Design the arbor that carries a clock motor's magnet and drives the first wheel. It turns half a turn each second. Measure from the front bearing's face, toward the rear.

- Front bearing: a 1.65 mm hole, 3.3 deep. Rear bearing: the same bore through a 1.5 mm plate whose face is at 15.7, where the hole opens in a 45 degree funnel, 0.4 deep and 2.45 mm wide at the face. The plate is fitted last and has to find the arbor.
- Magnet: a brittle ferrite ring, 7 mm outside, 2 bore, 2 long, at 0.6 to 2.6. It weighs 0.3 g, and a knock of 500 g pulls on it with 1.5 N.
- Driven wheel: 50 teeth, module 0.4, 20 degrees, profile shift -0.4, at 13.9 to 14.9; axis 11.95 away; reduction 5:1.
- A plate at 6.9 to 8.4 is lowered over the part through a 6.2 hole.
- 200,000 a year, running dry.

Acetal runs dry and can be moulded as arbor, pinion and pivots in one piece, gated on the rear tip so that it fills evenly all round.

A reduction of 5:1 gives ten teeth. They are shifted outward by 0.4 module, about what so few need to avoid undercut, and are 5.0 mm across, so they pass the 6.2 hole. They run from 13.6 to 15.5 and cover the wheel to within 0.1 mm through all the end play.

The magnet decides the seat. A full round press fit would stretch the brittle ring everywhere, so the core is only 1.9 mm, with three narrow ribs that measure 0.1 more across than the bore and crush. The ring stops against a 3 mm shoulder. I expect the grip to be well above 1.5 N after creep; samples must show it.

Pivots are 1.5 mm, for 0.15 play, with 0.2 end play at each shoulder. The rear one ends in a cone that finds the plate's hole.

CAD program (CadQuery, mm):

```python
"""Rotor pinion. Z points to the rear; the front bearing's face, from which the brief measures, is at Z = 5.9."""

from math import acos, cos, degrees, pi, radians, sin, tan
import cadquery as cq

DRAFT = 0.5
GRIP = 0.1
LID = 21.6
PLATE_T = 1.5
ROTOR_MESH = (10, 50, 0.4)
PRESSURE_ANGLE = 20
SHIFT = 0.4
PINION_ADDENDUM = 0.9
DEDENDUM = 1.35
LEAD_IN = 0.4
SECONDS_Z = (18.3, 19.3)
PIVOT_D = 1.5
PIVOT_L = 3
END_PLAY = 0.2
MAGNET_BORE = 2
MAGNET_Z = (6.5, 8.5)
MAGNET_RIBS, MAGNET_RIB_R = 3, 1.15  # the brittle magnet sits on the blunted corners of a triangle, which crush and spare it


def polar(r, angle):
    return r * cos(radians(angle)), r * sin(radians(angle))


LID_BACK = LID + PLATE_T
REAR_SHOULDER = LID - END_PLAY
FRONT_BEARING = MAGNET_Z[0] - 0.4  # the arbor's front shoulder


def pivot(front, plate_back, d=PIVOT_D):
    """An arbor's two pivots. The rear one ends in a cone, which stands out of its plate."""
    end = plate_back + END_PLAY + LEAD_IN
    return cq.Workplane("XY", origin=(0, 0, front)).circle(d / 2).extrude(end - front).faces(">Z").chamfer(LEAD_IN)


def teeth(count, module, shift, addendum, base_z, end_z):
    """Involute teeth, the first on +X."""
    alpha = radians(PRESSURE_ANGLE)
    base, tip, root = (module * r for r in (count / 2 * cos(alpha), count / 2 + shift + addendum, count / 2 + shift - DEDENDUM))

    def half_width(r):
        roll = acos(min(base / r, 1))
        return degrees((pi / 2 + 2 * shift * tan(alpha)) / count + tan(alpha) - alpha - tan(roll) + roll)

    flank = [(r, half_width(r)) for r in (root, (max(base, root) + tip) / 2, tip)]
    profile = cq.Workplane("XY", origin=(0, 0, base_z))
    for i in range(count):
        up, down = ([polar(r, 360 * i / count + side * w) for r, w in flank] for side in (-1, 1))
        profile = profile.lineTo(*up[0]) if i else profile.moveTo(*up[0])
        profile = profile.threePointArc(up[1], up[2]).lineTo(*down[2]).threePointArc(down[1], down[0])
    return profile.close().extrude(end_z - base_z)


pinion = teeth(ROTOR_MESH[0], ROTOR_MESH[2], SHIFT, PINION_ADDENDUM, SECONDS_Z[1] + 0.2, REAR_SHOULDER)

rod_base, rod_end = SECONDS_Z[1] + 0.2, MAGNET_Z[1]
rod = (
    cq.Workplane("XZ")
    .polyline([(0, rod_end), (3 / 2, rod_end), (3 / 2 + (rod_base - rod_end) * tan(radians(DRAFT)), rod_base), (0, rod_base)])
    .close()
    .revolve(360, (0, 0, 0), (0, 1, 0))
)

seat_plane = cq.Workplane("XY", origin=(0, 0, FRONT_BEARING))
seat_l = MAGNET_Z[1] - FRONT_BEARING
seat = (
    seat_plane.polygon(MAGNET_RIBS, 2 * MAGNET_RIB_R)
    .extrude(seat_l)
    .intersect(seat_plane.circle((MAGNET_BORE + GRIP) / 2).extrude(seat_l))
    .union(seat_plane.circle((MAGNET_BORE - GRIP) / 2).extrude(seat_l))
)

result = pinion.union(rod).union(seat).union(pivot(FRONT_BEARING - PIVOT_L, LID_BACK))
```
